Lower plate of a toy arm's left elbow. It bears two claw links and turns 88° in the shoulder; an upper plate faces it.

Datum: handle's middle, X forward, Y outward; depth D below the arm's mid-plane. Arm folded.
- Shoulder roof, D 7.6–9.3: bore 10.9 at (13, 102), with a stop slot, radius 4–7.9, bearings −42.3° to 70.3°. Behind the bore lies the rear link's pinion, from D 3 inward.
- Link shafts: Ø7 at (13, 102), Ø6 at (32, 89). Idler, bore 4.3, midway, D 11.9–14.7.
- Latch, about (32, 77), bearing 53°: shoulder ear at 7.4, D 2.4–4.4; hook face at 12.5, D 0–2.1, pulling 25 N.
- Hairpin spring: holes Ø2.5 at (46, 90) and (50, 101), D 0–3.
- Lever: on the upper plate's post at (29.5, 111), which ends at D 2.4; 12° of pull. Its Ø4 spring runs 8 forward from (31.2, 101).
- Unfolded, bar the rack, whose end stands at (0, 113.5).

50,000 a year.

Everything stands on one 2 mm plate at D 9.6, 0.3 mm clear of the shoulder, so it moulds in ABS with its inner posts all drawn one way.

- **Elbow bearing:** a 10.6 mm bush turns in the shoulder, and its 7.3 mm bore carries the rear link. A key 24° wide leaves 88° of the slot's length, with 0.3° spare at each end.
- **Front link and idler:** a bush with a 6.3 mm bore, and a 4 mm pin on the outer face.
- **Latch catch:** 4.8 mm long, which fills the gap between ear and hook. 25 N at its tip bends it with about 15 MPa.
- **Interlock:** a post placed so that 88° of elbow brings it 0.25 mm in front of the rack's end.
- **Springs and lever:** two 2.4 mm pegs hold the hairpin, a recessed block seats the lever's spring, and a small post ends its pull.

Two 2.3 mm screws, sunk from below at (42.8, 101) and through the lever's pivot, close the pair.

CAD program (OpenSCAD, mm):

```openscad
// Left carrier bottom.

$fn = 96;
eps = 0.01;

FIT_DRAFT = 0.6;  // ribs, bores and running faces
PLAY = 0.3;  // on the diameter of a pivot
THROUGH = 2.6;
SUNK = 4.9;
SUNK_BOSS = 7.2;
SUNK_FLOOR = 2;
AXLE = 4;
ELBOW_RANGE = 88;
ELBOW_LEVER_RANGE = [0, 12];
EAR_Z = 2.4;
REAR_ROOT = [13, 102];
FRONT_ROOT = [32, 89];
GEARBOX_HIGH = 9.3;
RACK_TIP = 113.5;
JOURNAL = 10.6;
REAR_SHAFT = 7;
FRONT_SHAFT = 6;
STOP_KEY = [-30, 24];  // bearing and width of the elbow's stop key
INTERLOCK = [-3.4, 0, RACK_TIP + 0.25, RACK_TIP + 4.5];  // where the carrier's post stands when the arm is unfolded
CARRIER_D = 21;
CARRIER_Z = [9.6, 11.6];  // its plate
JOURNAL_END = [3.3, 5];  // the ends of its rear and front bush
ELBOW_BUTTON = [32, 77];
LATCH_ANGLE = 53;
ELBOW_LEVER = [29.5, 111];
LEVER_SPRING = [31.2, 101];
CARRIER_SCREW = [42.8, 101];
HAIRPIN_PEGS = [[46, 90], [50, 101]];
LATCH_SPRING_L = 8;
CATCH_POST = [7.5, 12.3];  // the catch's ends count from the button's pivot
GEAR_Z = [11.9, 14.7];
PEG = 2.4;

IDLER_AT = (REAR_ROOT + FRONT_ROOT) / 2;
under = CARRIER_Z[0];
over = CARRIER_Z[1];
seat_x = LEVER_SPRING.x + LATCH_SPRING_L;
seat_y = LEVER_SPRING.y;

function polar(r, angle) = r * [cos(angle), sin(angle)];
function unit(v) = v / norm(v);

// The arc that rounds corner p between its neighbours a and b.
function corner(a, p, b, r, steps = 12) =
    r == 0 ? [p] :
    let (u = unit(a - p), v = unit(b - p),
         half = acos(u * v) / 2,
         middle = unit(u + v),
         centre = p + middle * r / sin(half),
         bearing = atan2(-middle.y, -middle.x),
         way = -sign(cross(u, v)))
    [for (i = [0 : steps]) centre + polar(r, bearing + way * (90 - half) * (2 * i / steps - 1))];

// A polygon from corners [x, y, radius].
module outline(points) {
    n = len(points);
    xy = [for (p = points) [p[0], p[1]]];
    polygon([for (i = [0 : n - 1])
        each corner(xy[(i + n - 1) % n], xy[i], xy[(i + 1) % n], points[i][2])]);
}

module sector(r0, r1, start, end, steps = 12) {
    turn = (end - start) / steps;
    polygon(concat(
        [for (i = [0 : steps]) polar(r1, start + i * turn)],
        [for (i = [0 : steps]) polar(r0, end - i * turn)]));
}

// A round boss or bore, true to d at z0 and drafted towards z1; edge chamfers the far end.
module boss(centre, d, z0, z1, lean = FIT_DRAFT, edge = 0) {
    way = sign(z1 - z0);
    high = abs(z1 - z0);
    far = d / 2 - high * tan(lean);
    translate(centre) rotate_extrude() polygon(concat(
        [[0, z0], [d / 2, z0]],
        edge > 0 ? [[far + edge * tan(lean), z1 - way * edge]] : [],
        [[far - edge, z1], [0, z1]]));
}

// A post from z = 0 up into the plate, which it meets at its widest.
module post(x0, x1, y0, y1, radius = 0) {
    high = under + eps;
    grow = high * tan(FIT_DRAFT);
    if (radius > 0)
        hull() for (x = [x0 + radius, x1 - radius], y = [y0 + radius, y1 - radius])
            translate([x, y, 0]) cylinder(h = high, r1 = radius, r2 = radius + grow);
    else
        translate([(x0 + x1) / 2, (y0 + y1) / 2, 0])
            linear_extrude(height = high, scale = [1 + 2 * grow / (x1 - x0), 1 + 2 * grow / (y1 - y0)])
                square([x1 - x0, y1 - y0], center = true);
}

// Sinks the head of a screw whose joint is at face.
module screw_hole(centre, face = 0) {
    boss(centre, THROUGH, face - eps, face + SUNK_FLOOR + eps, 0);
    boss(centre, SUNK, face + SUNK_FLOOR, 30, -FIT_DRAFT);
}

module plate() {
    translate(REAR_ROOT) circle(d = CARRIER_D);
    outline([[16, 93, 0], [26, 91, 0], [26.5, 83, 4], [38, 80.5, 3], [49.5, 86, 4], [49, 94, 3],
             [53, 98, 2], [53, 104, 2], [41, 108, 4], [34, 115, 4], [29.5, 120, 2], [23, 120, 2],
             [22, 114, 3], [16, 110, 0]]);
}

module body() {
    translate([0, 0, under]) linear_extrude(height = over - under) plate();
    boss(REAR_ROOT, JOURNAL, under + eps, JOURNAL_END[0]);
    translate([REAR_ROOT.x, REAR_ROOT.y, GEARBOX_HIGH - 1.7])
        linear_extrude(height = under - GEARBOX_HIGH + 1.7 + eps)
            sector(4.5, 7.6, STOP_KEY[0] - STOP_KEY[1] / 2, STOP_KEY[0] + STOP_KEY[1] / 2);
    boss(FRONT_ROOT, FRONT_SHAFT + 3.2, under + eps, JOURNAL_END[1]);
    boss(IDLER_AT, AXLE, over - eps, GEAR_Z[1], edge = 0.4);

    // the elbow button's catch
    translate(ELBOW_BUTTON) rotate(LATCH_ANGLE)
        post(CATCH_POST[0], CATCH_POST[1], -2.6, 0.7);

    // unfolded, it bars the rack, so that the links can't be driven into each other
    translate(REAR_ROOT) rotate(-ELBOW_RANGE) translate(-REAR_ROOT)
        post(INTERLOCK[0], INTERLOCK[1], INTERLOCK[2], INTERLOCK[3], 0.4);

    boss(CARRIER_SCREW, SUNK_BOSS, 0, under + eps, -FIT_DRAFT);
    post(seat_x - 2, CARRIER_SCREW.x - 1.8, seat_y - 3.3, seat_y + 3.3);
    boss(ELBOW_LEVER, SUNK_BOSS, EAR_Z, under + eps, -FIT_DRAFT);

    // stops the pulled lever
    translate(ELBOW_LEVER) rotate(ELBOW_LEVER_RANGE[1])
        post(1.72, 4, -15.6, -13.5);

    for (at = HAIRPIN_PEGS) {
        boss(at, 4, 3.1, under + eps, -FIT_DRAFT);
        boss(at, PEG, 3.1 + eps, 0.2, 0, edge = 0.3);
    }
}

mirror([0, 0, 1]) difference() {
    body();

    // seats the lever's spring
    translate([seat_x - 3, seat_y - 2.15, -eps]) cube([3, 4.3, 2.15 + eps]);

    boss(REAR_ROOT, REAR_SHAFT + PLAY, over + eps, 3);
    boss(FRONT_ROOT, FRONT_SHAFT + PLAY, over + eps, 4);
    screw_hole(CARRIER_SCREW);
    screw_hole(ELBOW_LEVER, face = EAR_Z);
}
```
